An echo sounder transducer hangs under a survey boat's pod. Design what holds it there and leads its 5 mm cable inside.

Take the pod's belly as zero, measuring down. The lightly loaded waterline is at 74 mm and the keels are at 168 mm. The transducer's face should be at least 40 mm under water and 40 mm above the keels.

The belly is 2.4 mm plastic with a 20.5 mm hole, under a 48 mm gasket squeezed to 0.8 mm. Inside are a 2 mm plate and a 10 mm high M20 x 1.5 nut. The transducer is 38 mm deep, with an M20 x 1.5 socket 23 mm deep, and seals on a bonded washer 28 mm across and 1.5 mm thick.

Loads are 100 N sideways at the face, or 2 kg of extra sonar hanging. It is always in salt water when working. 30 a year.

The middle of the room between waterline and keels is at 121 mm. The transducer's face is set just below it, at 124 mm: 50 mm under water and 44 mm above the keels. Taking off the transducer, washer and gasket leaves 83.7 mm between the strut's shoulders.

It is one turned piece of anodised 6061-T6, so the transducer's seal is the only joint under water. The shaft is 28 mm across, which backs the bonded washer almost to its edge. A cone widens it to a 50 mm flange, 5 mm thick, that covers the belly's gasket. The M20 x 1.5 ends are 18 mm long for the nut and 23 mm for the transducer. A 12 mm bore carries the cable.

The weakest section is the 17.6 mm relief at the flange. There 100 N at 123 mm is 12.3 N·m, or 29 MPa.

CAD program (CadQuery, mm):

```python
"""Sounder strut.

+Z runs down from the flange's upper face, which lies 0.8 mm under the belly.
SEAM_Z, BELLY_Z and SOUNDER_FACE_Z are heights above the ground, 170 mm under the belly.
"""

import cadquery as cq

SEAM_Z = 257
SKIRT = 21
BOWL = {"flat": 66}
BELLY_Z = SEAM_Z - SKIRT - BOWL["flat"]
GASKET_SHUT = 0.8
FOOT_D = 50
FOOT_THREAD = 20
FOOT_SPIGOT = 18
SOUNDER_H = 38
SOUNDER_FACE_Z = 46
STRUT_D, STRUT_FLANGE_T, STRUT_TIP, STRUT_BORE = 28, 5, 23, 12
STRUT_SEAL = (20.7, 28, 1.5)  # bonded seal M20
STRUT_LENGTH = BELLY_Z - GASKET_SHUT - STRUT_SEAL[2] - SOUNDER_FACE_Z - SOUNDER_H

STRUT_OUTSIDE = [
    (FOOT_THREAD / 2 - 1, -FOOT_SPIGOT), (FOOT_THREAD / 2, 1 - FOOT_SPIGOT), (FOOT_THREAD / 2, -3), (FOOT_THREAD / 2 - 1.2, -3), (FOOT_THREAD / 2 - 1.2, 0),
    (FOOT_D / 2 - 0.5, 0), (FOOT_D / 2, 0.5), (FOOT_D / 2, STRUT_FLANGE_T), (STRUT_D / 2, STRUT_FLANGE_T + 6), (STRUT_D / 2, STRUT_LENGTH - 0.5), (STRUT_D / 2 - 0.5, STRUT_LENGTH),
    (FOOT_THREAD / 2 - 1.2, STRUT_LENGTH), (FOOT_THREAD / 2 - 1.2, STRUT_LENGTH + 3), (FOOT_THREAD / 2, STRUT_LENGTH + 3), (FOOT_THREAD / 2, STRUT_LENGTH + STRUT_TIP - 1), (FOOT_THREAD / 2 - 1, STRUT_LENGTH + STRUT_TIP),
]

strut = (
    cq.Workplane("XZ")
    .polyline([(STRUT_BORE / 2, -FOOT_SPIGOT), *STRUT_OUTSIDE, (STRUT_BORE / 2, STRUT_LENGTH + STRUT_TIP)])
    .close()
    .revolve(360, (0, 0), (0, 1))
)

result = strut
```
